When our extractor is switched off, its cloth filter goes slack and would flop over the motor. Something must hold its top up, so that it fills at once on starting.

Datum: the floor of a round socket in the housing, 40 mm deep, with a bore of 6.2 mm at the bottom and 7 mm at the mouth. The filter's axis is 217 mm to one side. On its top, 720 mm above the datum, is a cloth loop, 15 mm wide. The loop's opening is 8 mm across and faces the socket, and its crown is 742 mm up. The filter's radius is up to 178 mm.

The slack filter pulls down with 5 N, and 20 mm of sag is fine. The user must be able to unhook the loop and lift the part out by hand. 4,000 a year.

The socket and the cloth loop both suit a 6 mm rod, and a single bent rod does the whole job. It is S235 steel, bent cold and powder coated.

It rises 758 mm from the socket's floor, then turns over the filter on an arm. At 217 mm from the axis it passes the filter with 36 mm to spare. The upper bend has a centreline radius of 9 mm, so its inside radius equals the rod's diameter.

The arm ends in an open eye of 21 mm radius. The cloth loop hangs in the bottom of the eye, so it can't slide along the arm, and it comes off through the gap at the upper side.

The load gives 5 x 217 = 1,090 Nmm, or 51 MPa in a 6 mm rod. Most of the sag comes from the upright bending; together with the arm it is about 14 mm, and play in the socket adds about 3.

CAD program (CadQuery, mm):

```python
"""Hanger."""

from math import asin, cos, degrees, hypot, radians, sin
import cadquery as cq

RIM_Z = 765
END_X = 205
WALL = 3
ROD_D = 6
ROD_AT = (-4, -60)
ROD_Z = 1526
EYE_R = 21

ARM = hypot(END_X - ROD_AT[0], ROD_AT[1])
ROD_H, ROD_BEND = ROD_Z - RIM_Z - WALL, 1.5 * ROD_D
EYE_LEAD = degrees(asin(ROD_BEND / (ROD_BEND + EYE_R)))  # the arm dips by 90 degrees less this into the eye
ROD_ARM, EYE_ARC = ARM - (ROD_BEND + EYE_R) * cos(radians(EYE_LEAD)), 285


def on_eye(angle):
    a = radians(angle)
    return ARM + EYE_R * cos(a), ROD_H + EYE_R * sin(a)


path = (
    cq.Workplane("XZ")
    .moveTo(0, 0)
    .lineTo(0, ROD_H - ROD_BEND)
    .tangentArcPoint((ROD_BEND, ROD_H), relative=False)
    .lineTo(ROD_ARM, ROD_H)
    .tangentArcPoint(on_eye(180 + EYE_LEAD), relative=False)
    .threePointArc(on_eye(180 + EYE_LEAD + EYE_ARC / 2), on_eye(180 + EYE_LEAD + EYE_ARC))
    .wire()
)

result = cq.Workplane("XY").circle(ROD_D / 2).sweep(path)
```
